- The shin's backbone in a prosthetic knee. Datum: knee axis, mid-width.
- Knee head: 50 mm wide, sweeping a 38 mm radius; enters from behind.
- Two bearing retainers: 22 mm spigots on the axis, flanges 66 mm apart, M4 screws 15.5 mm above and below.
- Stop pin: 10 mm, 16.5 mm ahead and 9.5 mm below; 5.3 kN.
- Damper: 35 mm wide, swinging out rearward, 6.1 kN. At full bend its 13 mm solenoid reaches 28 mm ahead, 71 mm below. Two 15 mm pivot pins 157 mm below, flanges 47 mm apart, M4 screws 13 mm fore and aft.
- Tube clamp: face 176 mm below; four M5 screws at ±15 by ±17.5 mm; a 35 mm spigot rises 11.5 mm.
- Circuit board in front: M2.5 screws 11 mm either side, 44 and 118 mm below; leads pass through. Their cable clip takes one more M2.5 screw, 16.3 mm to the lateral side, 68 mm below.
- M3 screws: covers, battery tray.
- Bending: 174 N·m.
- 3,000 a year.

The damper and head both need the rear, so the frame is a channel open behind: two sides joined by a 3 mm front web and an 11 mm base. At 3,000 a year a forging in 7075 pays, with bores, faces and pockets milled afterwards.

The cheeks are 7 mm thick and 52 mm apart, which leaves 1 mm beside the head. Lower down the sides close in to 38 mm, 1.5 mm clear of the damper on each side, and are 4.5 mm thick. The web stops 36 mm below the axis, under the head's sweep.

Windows in the web let the solenoid and the leads through, and slots in the sides save weight. The weakest section crosses both, about 68 mm down, at the cable clip's hole. Its modulus is still about 2,000 mm³, so 174 N·m gives some 87 MPa. A 36 mm bore through the base takes the clamp's spigot.

The part in CadQuery (millimetres):

```python
"""Frame."""

import math
import cadquery as cq


def sin(degrees):
    return math.sin(math.radians(degrees))


def cos(degrees):
    return math.cos(math.radians(degrees))


def tan(degrees):
    return math.tan(math.radians(degrees))


PITCH = {2: 0.4, 2.5: 0.45, 3: 0.5, 4: 0.7, 5: 0.8, 6: 1, 8: 1.25}
LEAD_IN = 0.4
QUENCH_R = 0.5  # fillet under a pivot pin's flange, which the chamfer of its bore clears
PIVOT_Z = -157  # lower damper pivot, from the knee axis
CHEEK_R, CHEEK_Y, WALL_Y, FRAME_X, FRAME_Z, BASE_T, WEB_T, WEB_TOP = 27, (26, 33), (19, 23.5), 21, -176, 11, 3, -36
FRAME_SIDE = [(-FRAME_X, 0), (-FRAME_X, FRAME_Z), (FRAME_X, FRAME_Z), (FRAME_X, -130, 60), (12, -78, 120), (16.5, -40, 60), (16.5, 0)]
FRAME_OUTSIDE = [(CHEEK_Y[1], 40), (CHEEK_Y[1], -37, 5), (WALL_Y[1], -54, 7), (WALL_Y[1], FRAME_Z - 10)]
FRAME_INSIDE = [(CHEEK_Y[0], 40), (CHEEK_Y[0], -38, 7), (WALL_Y[0], -45, 3), (WALL_Y[0], FRAME_Z + BASE_T, 6.5)]
WEB_GAP, FRAME_BLEND = [(CHEEK_Y[0], 40), (CHEEK_Y[0], WEB_TOP, 6.5)], 12
SIDE_SLOTS, SIDE_SLOT_W = [(-9, -78, 36), (-9, -122, 36)], 9  # x, z, length
WEB_WINDOWS, WEB_WINDOW_W, WEB_WINDOW_R = [(-80.5, 63), (-135, 22)], 26, 5  # z, length
STOP_R = 19
STOP_ANGLE = 210
STOP_D = 10
STOP_X, STOP_Z = STOP_R * cos(STOP_ANGLE), STOP_R * sin(STOP_ANGLE)
RETAINER_D = 22
RETAINER_SCREW = 15.5
STUB_SEAT = 15
STUB_SCREW = 13
BASE_BORE, BASE_SCREW_DEPTH = 36, 8.2
MOUNT_HOLES, MOUNT_CORNER = [(x, y) for x in (-15, 15) for y in (-17.5, 17.5)], 5.5
COVER_SCREWS = [(-14, CHEEK_Y[1], -31.5), (11, WALL_Y[1], -139)]
TRAY_SCREWS = [(-16.3, -59), (12, -125)]
POSTS = [(y, z) for y in (-11, 11) for z in (-44, -118)]
P_CLIP_SCREW = (16.3, -68)


def rounded(corners):
    """A polygon; a third number at a corner is its radius."""
    shape = cq.Sketch().polygon([c[:2] for c in [*corners, corners[0]]])
    for corner in (c for c in corners if len(c) > 2):
        nearest = cq.selectors.NearestToPointSelector((*corner[:2], 0))
        shape = shape.reset().vertices(nearest).fillet(corner[2])
    return shape.reset()


def both_sides(corners):
    return [*corners, *((-c[0], *c[1:]) for c in corners[::-1])]


def cross_holes(points, d):
    """Holes through both sides, at x, z."""
    return cq.Workplane("XZ", origin=(0, 40, 0)).pushPoints(points).circle(d / 2).extrude(80)


def blind_thread(m, depth):
    pitch = PITCH[m]
    r, drill_r, drill_depth = m / 2, (m - pitch) / 2, depth + 2 * pitch
    return (
        cq.Workplane("XZ")
        .polyline([(0, 0), (r, 0), (r, depth), (drill_r, depth), (drill_r, drill_depth), (0, drill_depth + drill_r / tan(70))])
        .close()
        .revolve(360, (0, 0, 0), (0, 1, 0))
    )


def lead_in(at, way, d, angle=90):
    return cq.Solid.makeCone(d / 2, 0, d / 2 / tan(angle / 2), cq.Vector(*at), cq.Vector(*way))


def is_cheek_corner(edge):
    at = edge.Center()
    return abs(math.hypot(at.x, at.z) - CHEEK_R) < 0.01 and at.z < -1


side_plane = cq.Workplane("XZ", origin=(0, CHEEK_Y[1], 0))
frame = (
    side_plane.placeSketch(rounded(FRAME_SIDE))
    .extrude(2 * CHEEK_Y[1])
    .union(cq.Workplane("XZ", origin=(0, CHEEK_Y[1], 0)).circle(CHEEK_R).extrude(2 * CHEEK_Y[1]))
    .edges("|Y")
    .filter(is_cheek_corner)
    .fillet(FRAME_BLEND)
)
frame = frame.intersect(
    cq.Workplane("YZ", origin=(-40, 0, 0)).placeSketch(rounded(both_sides(FRAME_OUTSIDE))).extrude(80)
)
frame = frame.cut(
    cq.Workplane("YZ", origin=(WEB_T - FRAME_X, 0, 0)).placeSketch(rounded(both_sides(FRAME_INSIDE))).extrude(60)
)
frame = frame.cut(
    cq.Workplane("YZ", origin=(-40, 0, 0)).placeSketch(rounded(both_sides(WEB_GAP))).extrude(80)
)

base = (
    cq.Workplane("XY", origin=(0, 0, FRAME_Z))
    .rect(2 * FRAME_X, 2 * WALL_Y[1])
    .extrude(BASE_T)
    .edges("|Z")
    .fillet(MOUNT_CORNER)
)
frame = frame.cut(
    cq.Workplane("XY", origin=(0, 0, FRAME_Z)).rect(4 * FRAME_X, 4 * FRAME_X).extrude(BASE_T).cut(base)
)

for x, z, length in SIDE_SLOTS:
    frame = frame.cut(cq.Workplane("XZ", origin=(x, 40, z)).slot2D(length, SIDE_SLOT_W, 90).extrude(80))
for z, length in WEB_WINDOWS:
    frame = frame.cut(
        cq.Workplane("YZ", origin=(-40, 0, z))
        .rect(WEB_WINDOW_W, length)
        .extrude(40)
        .edges("|X")
        .fillet(WEB_WINDOW_R)
    )

frame = (
    frame.cut(cross_holes([(0, 0)], RETAINER_D))
    .cut(cross_holes([(0, RETAINER_SCREW), (0, -RETAINER_SCREW)], 4))
    .cut(cross_holes([(0, PIVOT_Z)], STUB_SEAT))
    .cut(cross_holes([(STUB_SCREW, PIVOT_Z), (-STUB_SCREW, PIVOT_Z)], 4))
    .cut(cross_holes([(STOP_X, STOP_Z)], STOP_D))
)
for side in (-1, 1):
    frame = frame.cut(lead_in((STOP_X, side * CHEEK_Y[1], STOP_Z), (0, -side, 0), STOP_D + 2 * LEAD_IN))
    frame = frame.cut(lead_in((0, side * WALL_Y[1], PIVOT_Z), (0, -side, 0), STUB_SEAT + 2 * QUENCH_R))

frame = frame.cut(cross_holes([(x, z) for x, _, z in COVER_SCREWS], 3))
frame = frame.cut(cq.Workplane("XZ").pushPoints(TRAY_SCREWS).circle(3 / 2).extrude(-40))
frame = frame.cut(
    cq.Workplane("YZ", origin=(-FRAME_X, 0, 0)).pushPoints([*POSTS, P_CLIP_SCREW]).circle(2.5 / 2).extrude(WEB_T)
)
frame = frame.cut(
    cq.Workplane("XY", origin=(0, 0, FRAME_Z)).circle(BASE_BORE / 2).extrude(PIVOT_Z - FRAME_Z + 1)
)
for x, y in MOUNT_HOLES:
    frame = frame.cut(blind_thread(5, BASE_SCREW_DEPTH).translate((x, y, FRAME_Z)))

result = frame
```
